- Nose cone over a quadcopter's propeller hub. It finishes the rotor visibly and secures the ring that retains the propeller.
- Datum: flat top of the hub, 14.4 mm across; z up.
- Shaft: 4 mm across, end at z = 13, with an M1.6 cross thread at z = 9. The screw is 5 long with a 3.2 head and a locking patch.
- Retaining ring: open at the top, 10.8 inside, floor at z = 0.85, top at z = 3.2. Two stops in it, a quarter turn from the cross thread, have faces 1.05 from the centre plane; something must stand beside them, or the ring can turn and release the propeller. The other way it is stopped by a 1.5 pin through the shaft, 10 long, at z = 1.6 and parallel to the cross thread.
- A 7 mm spigot fills the ring's middle up to z = 2.7.
- Turns at up to 5,100 rpm; takes knocks when the craft tips over.
- The brand wants a bright metallic look. Keep the top below z = 22.
- 400,000 a year.

Two keys are the working part of this cone. Each is 1.6 thick and reaches down to z = 1.2, just outside the spigot, where it stands 0.25 from a stop in the ring. As long as the spinner is on, the ring cannot turn.

A single cross screw fixes it to the shaft. Its head sinks in a 3.5 well and seats 3.3 from the axis, so 3.7 of the 5 mm lies in the shaft's thread.

The dome is 14.4 across, to continue the hub, and ends at z = 19.8. Its bore is close to the shaft at the top, 4.04, and opens to 4.3 below, which centres the cone and gives draft. A ring-shaped pocket from below thins the thick base. If it ended at z = 10, the plastic above it would be about 3.6 thick, three times the 1.2 skin at the rim, so the dome would sink there and the chrome would show it. So the pocket goes up to z = 12, where 1.3 of skin is left outside it, and the ribs behind the keys go up with it. Any higher, its steel would run out to an edge. That leaves about 3.0, still 2.5 times the skin at the rim, and 3.4 over the screw's well, which steel from below cannot reach. So the gate sits at the nose, to pack that thick part, and in a dimple 1.6 across and 0.3 deep, because its stub is chromed too. This lessens the sink but may not end it: the first plated cones must show whether a dent is left over the well.

I mould it in ABS because that takes chrome plating well. One slide forms the screw's well.

CAD program (build123d, mm):

```python
"""Spinner. z is up, and the flat top of the hub lies at z = 34; the collar is the retaining ring."""

import math
from build123d import *

SHAFT_D = 4
SHAFT_ENDS = (-13.5, 47)
SPIGOT_D = 7
COLLAR_TOP = 37.2
DRIVE_PIN_Z = 35.6
KEY_THICK = 1.6
SPINNER_D, SPINNER_NECK, SPINNER_TOP, SPINNER_SCREW_Z, SPINNER_SEAT = 14.4, 40, 54, 43, 3.3


def tan(degrees):
    return math.tan(math.radians(degrees))


def rib(a, b, root, tip, thick=0.9, draft=0.6):
    """A drafted wall from a to b."""
    run = Vector(*b) - Vector(*a)
    side, foot = Vector(-run.Y, run.X).normalized(), thick / 2 + abs(tip - root) * tan(draft)
    corners = [Vector(*a, z) + side * w for w, z in ((-foot, root), (foot, root), (thick / 2, tip), (-thick / 2, tip))]
    return Solid.extrude(Face(Wire.make_polygon(corners)), run)


def rod(start, way, long, d):
    return Solid.make_cylinder(d / 2, long, Plane(start, z_dir=way))


r, foot, key_end = SPINNER_D / 2, COLLAR_TOP + 0.5, DRIVE_PIN_Z - 0.4
key_sides = rib((0, -r), (0, r), SPINNER_NECK + 7, key_end, KEY_THICK, 0.7)
with BuildPart() as keys:  # they lock the collar
    with BuildSketch(Plane.YZ):
        Polygon((3, SPINNER_NECK), (3, foot), (SPIGOT_D / 2 + 0.25, foot), (SPIGOT_D / 2 + 0.3, key_end), (5, key_end), (5.1, SPINNER_NECK), align=None)
        mirror(about=Plane.XZ)
    extrude(amount=KEY_THICK, both=True)
    add(key_sides, mode=Mode.INTERSECT)
with BuildPart() as pocket:  # coring
    with BuildSketch(Plane.XZ):
        Polygon((3.5, SPINNER_NECK), (r - 1.2, SPINNER_NECK), (4.3, SPINNER_NECK + 6), (3.65, SPINNER_NECK + 6), align=None)
    revolve(axis=Axis.Z)
    add([rib((0, 0), (r, 0), SPINNER_NECK + 7, SPINNER_NECK - 1, 5.6, 1), key_sides], mode=Mode.SUBTRACT)
with BuildPart() as spinner:
    with BuildSketch(Plane.XZ):
        with BuildLine():
            Polyline((0, SPINNER_TOP), (0, SPINNER_TOP - 2), (0.9, SPINNER_TOP - 3), (SHAFT_D / 2 + 0.02, SHAFT_ENDS[1] + 0.5),
                     (SHAFT_D / 2 + 0.15, foot), (3.4, foot), (3.5, SPINNER_NECK), (r, SPINNER_NECK))
            Bezier((r, SPINNER_NECK), (r - 0.7, SPINNER_NECK + 5.5), (3, SPINNER_TOP), (0, SPINNER_TOP))
        make_face()
        Polygon((-1, SPINNER_TOP - 0.5), (0.5, SPINNER_TOP - 0.5), (1.5, SPINNER_TOP + 0.5), (-1, SPINNER_TOP + 0.5), align=None, mode=Mode.SUBTRACT)  # dimple for the gate
    revolve(axis=Axis.Z)
    add(pocket.part, mode=Mode.SUBTRACT)
    add(keys.part)
    add([rod((SPINNER_SEAT, 0, SPINNER_SCREW_Z), (1, 0, 0), 6, 3.5), rod((0, 0, SPINNER_SCREW_Z), (1, 0, 0), 6, 1.8)], mode=Mode.SUBTRACT)

result = spinner.part
```
